A rotary selector sends sea water to one of several sample cartridges on a seabed station. We need one housing a year to join its drive to its manifold. The datum is the drive's face, z upward. The drive has four M5 threads on a radius of 33 mm, at 45°, and a turning shaft 50 mm across.

The shaft carries a rotor of 220 mm diameter between z 16 and 39. A screw head under the rotor, at a radius of 90 mm, reaches down to z 10. It must meet a fixed M6 screw head at the same radius, at 157.5°, with up to 27 N·m. The manifold, 256 mm across, sits at z 40 on four M6 screws, radius 120 mm, first at 22.5°, reaching 15.4 mm down. Its seal springs lift it with about 250 N. The whole unit works at 20 MPa, but no pressure difference may build up across the shaft's seal.

Loads are modest: 27 N·m at 90 mm puts 300 N on the stop, and the manifold pulls with about 60 N a screw. Acetal is enough, doesn't corrode, and turns quickly for a single piece.

The body is a cup of 256 mm diameter and 40 mm height. Its 222 mm bore leaves the rotor 1 mm all round, and the 17 mm wall has room for M6 threads 17 mm deep. The floor is 8 mm thick, so the stop screw's head stands from z 8 to 14 and overlaps the rotor's screw head by 4 mm. A 52 mm hole clears the shaft.

Four 10 mm holes in the floor, on a radius of 70 mm, let the rotor's chamber flood and drain. Without them the sea's pressure would have to find its way past the shaft's seal.

The model, in build123d:

```python
"""Valve body."""

from math import cos, radians, sin, tan
from build123d import *

FLOOD_HOLE = 10
FACE_R = 33
OUTPUT_R = 19
FOOT_R = 27
OUTPUT_D = 50
VALVE_D = 256
VALVE_ROTOR = 220
VALVE_TOP = 40
PORTS = 8
VALVE_SCREW_R = 120
VALVE_FLOOD_R, VALVE_FLOODS = 70, 4  # the rotor's chamber floods and drains through its floor
VALVE_STOP_R = 90
VALVE_STOP_AT = 157.5
PITCH = {2.5: 0.45, 3: 0.5, 4: 0.7, 5: 0.8, 6: 1, 8: 1.25, 10: 1.5, 12: 1.75, 12.7: 1.27, 16: 2, 19.05: 1.5875, 20: 2.5}
CLEAR = {2.5: 2.9, 3: 3.4, 4: 4.5, 5: 5.5, 6: 6.6, 8: 9, 10: 11, 12: 13.5, 16: 17.5, 20: 22}
HIGH = (Align.CENTER, Align.CENTER, Align.MAX)


def polar(r, angle):
    return r * cos(radians(angle)), r * sin(radians(angle))


def circle_of(r, count, start=0):
    return [polar(r, start + k * 360 / count) for k in range(count)]


def top(z):
    return Plane.XY.offset(z)


def core(d):
    """The stock drill for a thread."""
    return round(d - PITCH[d] + 0.001, 1) if d > 3 else round(d - PITCH[d], 2)


def holes(plane, points, d, depth, point=False):
    """Holes from a face into the piece being built; a blind one ends in the drill's point."""
    with Locations(plane), Locations(*points):
        Cylinder(d / 2, depth, align=HIGH, mode=Mode.SUBTRACT)
        if point:
            with Locations((0, 0, -depth)):
                Cone(0, d / 2, d / 2 / tan(radians(59)), align=HIGH, mode=Mode.SUBTRACT)


def tapped(plane, points, d, depth):
    """Blind threads, drilled three pitches deeper."""
    holes(plane, points, core(d), depth + round(3 * PITCH[d]), point=True)
    holes(plane, points, d, depth)


def spin(profile):
    """Revolves (radius, z) corners about z, into the piece being built."""
    with BuildSketch(Plane.XZ) as section:
        Polygon(*profile, align=None)
    revolve(section.sketch, Axis.Z)


FACE_SCREWS, OUTPUT_SCREWS, FOOT_SCREWS = (circle_of(r, 4, 45) for r in (FACE_R, OUTPUT_R, FOOT_R))
VALVE_SCREWS = circle_of(VALVE_SCREW_R, 4, 180 / PORTS)
VALVE_BODY = [(OUTPUT_D / 2 + 1, 0), (VALVE_D / 2 - 1, 0), (VALVE_D / 2, 1), (VALVE_D / 2, VALVE_TOP), (VALVE_ROTOR / 2 + 1, VALVE_TOP), (VALVE_ROTOR / 2 + 1, 8), (OUTPUT_D / 2 + 1, 8)]
VALVE_STOP = polar(VALVE_STOP_R, VALVE_STOP_AT)

with BuildPart() as part:
    spin(VALVE_BODY)
    holes(top(8), FACE_SCREWS, CLEAR[5], 8)
    holes(top(8), [VALVE_STOP], CLEAR[6], 8)
    holes(top(8), circle_of(VALVE_FLOOD_R, VALVE_FLOODS), FLOOD_HOLE, 8)
    tapped(top(VALVE_TOP), VALVE_SCREWS, 6, 17)

result = part.part
```
